- Outer body and main support of an indoor reception kiosk; 1,000 a year.
- Datum: floor, middle of the foot; x right, y back, z up; mm.
- Below: a floor plate 394 × 482.5 with R36 corners, top at z 26, enters from underneath. A spanner needs 7 of height above the feet's bases, which end at z 3.
- Above: a cover meets it on two planes, leaning back 12° and 42°, that cross at y −127, z 947. There the cover is 322 wide; its sides lean in 2.5°. Its back leans 9.5° and passes y 57 at z 1,151.
- A 3 mm frame inside that mouth has 14 wide tabs each side, 309 and 59 below the crossing and 206 above.
- Back: door opening 170 × 812 from z 330. Sockets 220 below it: 27.5 × 47.5 at x 60, 17 × 21 at x −60.
- Right side: 22 mm button at y −22, z 1,012.
- Knocks from trolleys.

The cover fixes the leans, so I carry its sides and back straight down to the floor plate. That gives a foot 404 by 494, with about 3 mm round the plate, and body and plinth become one skin with no joint between them.

I laser-cut it from 1.5 mm DC01, roll the four corners to R40 and weld one seam at the back. The door opening removes most of that seam, so only short lengths above and below need dressing. Powder coating finishes it. A drawn or moulded shell of this height would need tools that 1,000 a year can't carry.

The front stays upright. The skin ends 10 above the floor, which leaves the spanner its 7 mm over the feet.

Six notches in the mouth, 14.2 wide at their floors and 2 deep, seat the frame's tabs, so the frame finds its place before welding. All other openings are cut in the flat, with the outline, and need no later drilling.

CAD program (CadQuery, mm):

```python
"""Column."""

import math
import cadquery as cq

LOW_LEAN, UP_LEAN = 12, 42
KNEE_Y = -200
KNEE_Z = 984
SHEET = 1.5
PLATE = 3
COLLAR_DEPTH = 78
PLINTH_W, PLINTH_FRONT, PLINTH_BACK, PLINTH_GAP, CORNER_R = 404, -246, 248, 10, 40
SIDE_LEAN, BACK_LEAN, SEAM_GAP = 2.5, 9.5, 1
TAB_S, TAB_W, TAB_PLAY = (-330, -80, 227), 14, 0.1  # tabs that locate what is welded
DOOR_W = 170
DOOR_Z = 330
DOOR_H = 812
BUTTON_Y, BUTTON_Z = -22, 1012
PORT_X = -60
PORT_V = -220
SOCKET_CUT = (17, 21)  # snap-in RJ45 coupler
SIDES = (-1, 1)
BUTTON_BARREL = 22  # barrel thread, major diameter
INLET_CUT_W = 27.5  # cut-out width
INLET_CUT_H = 47.5  # cut-out height


def sin(degrees):
    return math.sin(math.radians(degrees))


def cos(degrees):
    return math.cos(math.radians(degrees))


def tan(degrees):
    return math.tan(math.radians(degrees))


def half_width(z):
    """Of the column's skin at that height."""
    return PLINTH_W / 2 - (z - PLINTH_GAP) * tan(SIDE_LEAN)


def back_y(z):
    return PLINTH_BACK - (z - PLINTH_GAP) * tan(BACK_LEAN)


HALF_BEND = (UP_LEAN - LOW_LEAN) / 2
MID = cq.Location((0, KNEE_Y, KNEE_Z), (90 - LOW_LEAN - HALF_BEND, 0, 0))
TO_LOW = cq.Location((0, 0, 0), (HALF_BEND, 0, 0))
TO_UP = cq.Location((0, 0, 0), (-HALF_BEND, 0, 0))
BACK = cq.Plane((0, back_y(DOOR_Z), DOOR_Z), (-1, 0, 0), (0, cos(BACK_LEAN), sin(BACK_LEAN)))
SIDE = cq.Plane((half_width(BUTTON_Z), BUTTON_Y, BUTTON_Z), (0, 1, 0), (cos(SIDE_LEAN), 0, sin(SIDE_LEAN)))


def slope(s, depth):
    """A plane on the lower or upper slope of the kiosk's front, facing forward: s up from the knee between them, depth back from the front."""
    return cq.Plane(MID * (TO_LOW if s < 0 else TO_UP) * cq.Location((0, s, -depth)))


def column_skin():
    low, top = PLINTH_GAP, 1200
    front_view = (
        cq.Workplane("XZ")
        .polyline([(-half_width(low), low), (half_width(low), low), (half_width(top), top), (-half_width(top), top)])
        .close()
        .extrude(PLINTH_W, both=True)
    )
    return (
        cq.Workplane("YZ")
        .polyline([(PLINTH_FRONT, low), (back_y(low), low), (back_y(top), top), (PLINTH_FRONT, top)])
        .close()
        .extrude(PLINTH_W, both=True)
        .intersect(front_view)
        .edges("not #Z")
        .fillet(CORNER_R)
    )


def sheet_steel(solid):
    """Sheet steel on the inside of those faces of the solid that belong to the column's skin."""
    steepest = sin((BACK_LEAN + LOW_LEAN) / 2)  # the skin leans less than the slopes do
    return (
        solid.faces()
        .filter(lambda f: abs(f.normalAt().z) < steepest)
        .each(lambda f: f.thicken(-SHEET), combine=False)
        .combine()
    )


form = column_skin()
for s in SIDES:
    form = form.cut(cq.Workplane(slope(s, COLLAR_DEPTH + SEAM_GAP)).rect(4000, 4000).extrude(1000))
for s in TAB_S:  # notches that seat the inner frame's tabs
    form = form.cut(
        cq.Workplane(slope(s, COLLAR_DEPTH + PLATE))
        .rect(PLINTH_W, TAB_W + 2 * TAB_PLAY)
        .extrude(PLATE, taper=-HALF_BEND)
    )

door = cq.Sketch().rect(DOOR_W, DOOR_H).vertices().fillet(4)
inlet = cq.Sketch().rect(INLET_CUT_W, INLET_CUT_H).vertices().fillet(1)  # IEC 60320 C14 inlet

column = (
    sheet_steel(form)
    .cut(cq.Workplane(BACK).placeSketch(door.moved(cq.Location((0, DOOR_H / 2, 0)))).extrude(4, both=True))
    .cut(cq.Workplane(BACK).placeSketch(inlet.moved(cq.Location((PORT_X, PORT_V, 0)))).extrude(4, both=True))
    .cut(cq.Workplane(BACK).center(-PORT_X, PORT_V).rect(*SOCKET_CUT).extrude(4, both=True))
    .cut(cq.Workplane(SIDE).circle(BUTTON_BARREL / 2 + 0.25).extrude(4, both=True))
)

result = column
```
